Design the nozzle that takes dirty water and air from a floor robot's suction bar to a hose. Datum: middle of the port in the bar's top face, z up.

- Port: 10 × 50 mm, round ends, long side across the robot.
- A foam gasket, 62 × 16 × 3 mm, lies on the bar and should be squeezed by about a quarter.
- A deck sheet from z 11.5 to 13.5 has a slot of 17 × 73 mm over the port. 15 mm ahead of the port's middle the sheet turns up, to z 44.
- Two posts, 7.1 mm thick, stand on it at 46 mm to either side, up to z 36.5. Springs round them, 9 mm outside, push the nozzle down with 6.5 N each and need 16.5 mm of length.
- The nozzle follows the bar, 2 mm down and 7 mm up; the sheet may stop it just below that.
- Hose: 25 mm bore, leaving upward.
- 300 a year, always wet.

The passage changes from a flat slot to a round spout, with a flange and a recess besides. A mould for that is dear at 300 a year, so the nozzle is printed from PA12 powder.

A foot of 16 × 72 mm reaches down through the deck's slot with 0.5 mm of play all round. Its ends stand on the bar. Between them a recess 2.25 mm deep holds the 3 mm gasket, which sets the squeeze at a quarter.

The flange is 4 mm thick, from z 16 to 20, which gives the springs their 16.5 mm. Holes of 7.6 mm slide on the posts. Its underside is 2.5 mm above the sheet, so it stops just after the bar's 2 mm of drop.

Above it the 10 × 50 mm passage runs smoothly into a round one, with walls of 2.5 mm, or 2.2 mm where its ends slope. The spout is 26 mm outside to stretch the hose, and 22 mm inside, the narrowest place. A collar of 29 mm passes the deck's upright wall and stops the hose at z 47, so that it stays above that wall even when the nozzle is 2.5 mm down.

The model, in build123d:

```python
"""Suction nozzle: x forward, z up from the flange's underside, which lies 16 above the bar's top face. BAR_Z and NOZZLE_Z are heights above the floor."""

from build123d import *

UP = (0, 0, 1)
CUT = Mode.SUBTRACT
BAR_Z = 12
BAR = (20, 400, 28)
BAR_TOP = BAR_Z + BAR[2]
SPIGOT, BAR_GASKET, NOZZLE_Z, NOZZLE_POST, POST = (16, 72), (62, 3), 56, 46, (7.1, 25)  # the nozzle's foot stands on the bar through the deck sheet's slot, and its flange slides on two posts


def profile(*corners):
    """A closed outline through corners (u, v) or (u, v, radius)."""
    with BuildSketch() as sketch:
        with BuildLine():
            Polyline(*[corner[:2] for corner in corners], close=True)
        make_face()
        for u, v, radius in [corner for corner in corners if len(corner) > 2 and corner[2] > 0]:
            fillet(sketch.vertices().sort_by_distance((u, v, 0))[0], radius)
    return sketch.sketch


def rounded(u0, u1, v0, v1, radius=0):
    return profile((u0, v0, radius), (u1, v0, radius), (u1, v1, radius), (u0, v1, radius))


def slot(width, length):
    """With round ends, along v."""
    with BuildSketch() as sketch:
        SlotOverall(length, width, rotation=90)
    return sketch.sketch


def along_z(sketch, start, end, mode=Mode.ADD):
    """Extrudes a sketch drawn in (x, y)."""
    extrude(Plane.XY.offset(min(start, end)) * sketch, amount=abs(end - start), dir=UP, mode=mode)


def block(x0, x1, y0, y1, z0, z1, mode=Mode.ADD):
    with Locations(((x0 + x1) / 2, (y0 + y1) / 2, (z0 + z1) / 2)):
        Box(abs(x1 - x0), abs(y1 - y0), abs(z1 - z0), mode=mode)


def rounds(d, starts, way, length, mode=Mode.ADD):
    """Round bosses or holes that run from each start along one way."""
    with Locations(*[Plane(start, z_dir=way).location for start in starts]):
        Cylinder(d / 2, length, align=(Align.CENTER, Align.CENTER, Align.MIN), mode=mode)


def turned(*corners, way=UP, mode=Mode.ADD):
    """Revolves corners (radius, distance along the axis) about an axis through the origin."""
    axis = Plane((0, 0, 0), z_dir=way)
    revolve(Plane((0, 0, 0), x_dir=axis.x_dir, z_dir=-axis.y_dir) * profile(*corners), Axis((0, 0, 0), way), mode=mode)


BAR_PORT = (10, 50)
NOZZLE_RECESS, NOZZLE_T, NOZZLE_H = 0.75 * BAR_GASKET[1], 4, 52

foot, neck, recess = BAR_TOP - NOZZLE_Z, NOZZLE_H - 24, BAR_GASKET[0] / 2 + 0.5
with BuildPart() as nozzle:
    along_z(rounded(-12, 12, -NOZZLE_POST - 8, NOZZLE_POST + 8, 6), 0, NOZZLE_T)
    along_z(slot(*SPIGOT), foot, 0)
    block(-SPIGOT[0], SPIGOT[0], -recess, recess, foot, foot + NOZZLE_RECESS, CUT)
    for grow, mode in ((2.5, Mode.ADD), (0, CUT)):
        with BuildSketch(Plane.XY.offset(NOZZLE_T)):
            SlotOverall(BAR_PORT[1] + 2 * grow, BAR_PORT[0] + 2 * grow, rotation=90)
        with BuildSketch(Plane.XY.offset(neck)):
            SlotOverall(22.5 + 2 * grow, 22 + 2 * grow, rotation=90)
        loft(mode=mode)
    turned((11, neck), (14.5, neck), (14.5, neck + 3), (13, neck + 3), (13, NOZZLE_H - 3), (12.5, NOZZLE_H), (11, NOZZLE_H))  # for a 25 mm hose
    along_z(slot(*BAR_PORT), foot, NOZZLE_T, CUT)
    rounds(POST[0] + 0.5, [(0, s * NOZZLE_POST, 0) for s in (1, -1)], UP, NOZZLE_T, CUT)

result = nozzle.part
```
